We need a lid for a six-arm drone hub, 500 a year. Measure from the hub centre, Y to the nose.

- Below it, six 35 mm square root blocks stand at 80 mm radius, every 60° from X. Each has M3 threads at ±11.5 mm radially and ±13.5 mm across, and a 19.5 mm round boss, 1 mm high, whose central screw must stay reachable.
- M3 posts: (±46, 0) and (±8.5, -104). The rear two wear 8 mm sleeves.
- Camera-cheek tenons, 2 x 5.2 mm: (±10.5, 83) and (±10.5, 93).
- Batteries, 30 N in all, lie on top under 20 mm straps.
- An electronics board is fixed by M3 screws on a 30.5 mm square about the hub centre.
- Three upright XT60 plugs, bodies 8.3 x 15.8 mm with the two front corners bevelled, pass through at the tail. Each stands on a round-ended strip, 9 x 34 mm, fixed below by M3 screws 27 mm apart, into press nuts that need 4.4 mm from centre to any edge.

Each arm pushes with 314 N in plane. Radio must pass through. The plate stock is G10 glass epoxy sheet.

Radio has to pass, so the lid is G10 glass epoxy sheet rather than metal or carbon laminate. It is 2 mm thick, drilled and routed. At each root four M3 screws carry 79 N apiece, which is 13 MPa of bearing.

The root bosses stand in 20 mm openings with 0.5 mm of room. They do not locate the lid; they leave the central screws in reach.

Eight lengthwise slots, 24.5 x 4.2 mm, take the straps. The M3 cap heads stand 3 mm above the lid, and those of the side posts lie right under the batteries, where they can dent a soft cell. So each battery lies on a 4 mm pad of solid rubber, cut out round every screw head, which holds it 1 mm above them. The pad is 45 mm wide, to fit the 45.8 mm between the strap slots, and is glued to the lid so that its cut-outs stay round the heads.

The plug windows are 8.6 x 17.5 mm, 16.5 mm apart. At that spacing the rounded ends of the strips pass either side of the sleeves on the rear posts. The nut seats lie 13.5 mm from each window's centre, so 4.75 mm remains to its edge, above the 4.4 mm that the nut asks.

Four 3.4 mm holes take the board's screws. There are also three crosses of short slots, four round openings and a few small holes.

The part in CadQuery (millimetres):

```python
"""Top plate."""

from math import cos, radians, sin
import cadquery as cq

ARMS = 6
ARM_ANGLES = [k * 360 / ARMS for k in range(ARMS)]
PLATE_T = 2
M3_CLEAR = 3.4
ROOT_R = 80
HOLDER_SIDE, HOLDER_CORNER = 35, 3
ROOT_SCREW_PITCH = (23, 27)  # wide enough to pass the 25 mm arm tube in each root block
ROOT_SCREWS = [(i * ROOT_SCREW_PITCH[0] / 2, j * ROOT_SCREW_PITCH[1] / 2) for i, j in ((1, 1), (-1, 1), (-1, -1), (1, -1))]
PILOT_D = 20
HUB_FLAT = 82.5
LOBE_END = ROOT_R + HOLDER_SIDE / 2
LOBE_FOOT_HALF, LOBE_BLEND = 23, 25  # the lobes are widened to cover the root holders
SHOULDER_Y, SHOULDER_BLEND, SHOULDER_CORNER = 92, 8, 1
NOTCH_X, NOTCH_Y, NOTCH_R = 29, 85, 2
TAB_HALF = 24
NOSE_Y, NOSE_CORNER = 98, 2
TAIL_Y, TAIL_CORNER = -108, 5
ROUND_D, ROUND_PITCH = 17, (79, 68)
STRAP_SLOT, STRAP_XS, STRAP_Y = (24.5, 4.2), (14.5, 64.5), 34  # between them a 4 mm rubber pad, 45 wide, keeps each battery off the screw heads
WIDE_SLOT, WIDE_SLOT_X, WIDE_SLOT_R = (6.7, 24.5), 26, 2
CENTRE_SLOT = (25, 6)
CROSS_SLOT, CROSS_R = (8, 2.5), 10.5
SIDE_CROSS_X = 46
NOSE_CROSS_Y, SMALL_HOLE = 62, 2.5
NOSE_HOLE_Y = 95
PLUG_WINDOW, PLUG_WINDOW_R = (8.6, 17.5), 1.2  # passes the body of an XT60 male, 8.3 x 15.8, which takes the battery's lead
PLUG_Y, PLUG_PITCH = -87.5, 16.5
PLUG_SCREW_PITCH = 27  # a KF2-M3 nut keeps 4.4 or more from its centre to the window
NUT_SEAT = 4.2
STACK_SQUARES = (20, 25.5, 30.5)  # flight controller and video transmitter patterns
CAMERA_W = 19
CHEEK_X = (CAMERA_W + PLATE_T) / 2
TENON_L, TENON_YS = 5.2, (83, 93)
MORTISE = (PLATE_T + 0.3, TENON_L + 0.3)
MORTISE_RELIEF = 1.6
STANDOFF_X, STANDOFF_Y = 8.5, -104


def turned(x, y, angle):
    """A point of the plan, turned about the hub's axis."""
    a = radians(angle)
    return x * cos(a) - y * sin(a), x * sin(a) + y * cos(a)


def both_sides(x, y):
    return [(x, y), (-x, y)]


def four_corners(x, y):
    return [(x, y), (-x, y), (-x, -y), (x, -y)]


PILOTS = [turned(ROOT_R, 0, a) for a in ARM_ANGLES]
STANDOFFS = both_sides(STANDOFF_X, STANDOFF_Y) + both_sides(SIDE_CROSS_X, 0)
HUB_SCREWS = [turned(ROOT_R + x, y, a) for a in ARM_ANGLES for x, y in ROOT_SCREWS] + STANDOFFS
MORTISES = [p for y in TENON_YS for p in both_sides(CHEEK_X, y)]
ROUNDS = four_corners(ROUND_PITCH[0] / 2, ROUND_PITCH[1] / 2)
STRAPS = [p for x in STRAP_XS for p in four_corners(x, STRAP_Y)]
CROSSES = [*both_sides(SIDE_CROSS_X, 0), (0, NOSE_CROSS_Y)]
STACK_HOLES = four_corners(STACK_SQUARES[-1] / 2, STACK_SQUARES[-1] / 2)
SMALL_HOLES = [*both_sides(STACK_SQUARES[-1] / 2, NOSE_HOLE_Y), (0, NOSE_CROSS_Y)]
PLUGS = [(k * PLUG_PITCH, PLUG_Y) for k in (-1, 0, 1)]
PLUG_NUTS = [(x, y + k * PLUG_SCREW_PITCH / 2) for k in (1, -1) for x, y in PLUGS]


def hub_outline():
    """A hexagon with a lobe for each arm, a nose tab and a tail tab."""
    step = ARM_ANGLES[1]
    foot = (HUB_FLAT - LOBE_FOOT_HALF * sin(radians(step / 2))) / cos(radians(step / 2))
    shoulder_x = (LOBE_END - SHOULDER_Y * sin(radians(step))) / cos(radians(step))
    quarter = [
        ((LOBE_END, HOLDER_SIDE / 2), HOLDER_CORNER),
        ((foot, LOBE_FOOT_HALF), LOBE_BLEND),
        (turned(foot, -LOBE_FOOT_HALF, step), LOBE_BLEND),
        (turned(LOBE_END, -HOLDER_SIDE / 2, step), HOLDER_CORNER),
        ((shoulder_x, SHOULDER_Y), SHOULDER_BLEND),
        ((NOTCH_X, SHOULDER_Y), SHOULDER_CORNER),
        ((NOTCH_X, NOTCH_Y), NOTCH_R),
        ((TAB_HALF, NOTCH_Y), NOTCH_R),
    ]
    right = [((TAB_HALF, TAIL_Y), TAIL_CORNER), *[((x, -y), r) for (x, y), r in reversed(quarter)], *quarter, ((TAB_HALF, NOSE_Y), NOSE_CORNER)]
    corners = right + [((-x, y), r) for (x, y), r in reversed(right)]
    outline = cq.Workplane("XY").polyline([p for p, _ in corners]).close().extrude(PLATE_T)
    for (x, y), r in corners:
        outline = outline.edges(cq.selectors.NearestToPointSelector((x, y, PLATE_T / 2))).fillet(r)
    return outline


def mortise():
    """The mortise of a camera cheek, relieved sideways at its corners."""
    w, l, r = MORTISE[0] / 2, MORTISE[1] / 2, MORTISE_RELIEF / 2
    return (
        cq.Workplane("XY")
        .moveTo(-w, l)
        .lineTo(w, l)
        .threePointArc((w + r, l - r), (w, l - 2 * r))
        .lineTo(w, -l + 2 * r)
        .threePointArc((w + r, -l + r), (w, -l))
        .lineTo(-w, -l)
        .threePointArc((-w - r, -l + r), (-w, -l + 2 * r))
        .lineTo(-w, l - 2 * r)
        .threePointArc((-w - r, l - r), (-w, l))
        .close()
        .extrude(PLATE_T)
    )


def plug_window():
    """The window of a battery plug, round at the front; the buyer's upright XT60 male stands in it, on a round-ended strip of board up to 9 x 34 that is screwed to the nuts at its ends."""
    w, l = PLUG_WINDOW[0] / 2, PLUG_WINDOW[1] / 2
    return (
        cq.Workplane("XY")
        .moveTo(-w, -l)
        .lineTo(w, -l)
        .lineTo(w, l - w)
        .threePointArc((0, l), (-w, l - w))
        .close()
        .extrude(PLATE_T)
        .edges("|Z and <Y")
        .fillet(PLUG_WINDOW_R)
    )


wide_slot = cq.Workplane("XY").rect(*WIDE_SLOT).extrude(PLATE_T).edges("|Z").fillet(WIDE_SLOT_R)

plate = (
    hub_outline()
    .pushPoints(STRAPS)
    .slot2D(*STRAP_SLOT, 90)
    .cutBlind(PLATE_T)
    .pushPoints([(0, 0)])
    .slot2D(*CENTRE_SLOT, 90)
    .cutBlind(PLATE_T)
    .pushPoints([(x + k * CROSS_R, y) for x, y in CROSSES for k in (1, -1)])
    .slot2D(*CROSS_SLOT)
    .cutBlind(PLATE_T)
    .pushPoints([(x, y + k * CROSS_R) for x, y in CROSSES for k in (1, -1)])
    .slot2D(*CROSS_SLOT, 90)
    .cutBlind(PLATE_T)
)
for opening, places in ((mortise(), MORTISES), (wide_slot, both_sides(WIDE_SLOT_X, 0)), (plug_window(), PLUGS)):
    for x, y in places:
        plate = plate.cut(opening.translate((x, y, 0)))
for d, places in (
    (M3_CLEAR, HUB_SCREWS),
    (PILOT_D, PILOTS),
    (ROUND_D, ROUNDS),
    (M3_CLEAR, STACK_HOLES),
    (SMALL_HOLE, SMALL_HOLES),
    (NUT_SEAT, PLUG_NUTS),
):
    plate = plate.pushPoints(places).circle(d / 2).cutBlind(PLATE_T)

result = plate
```
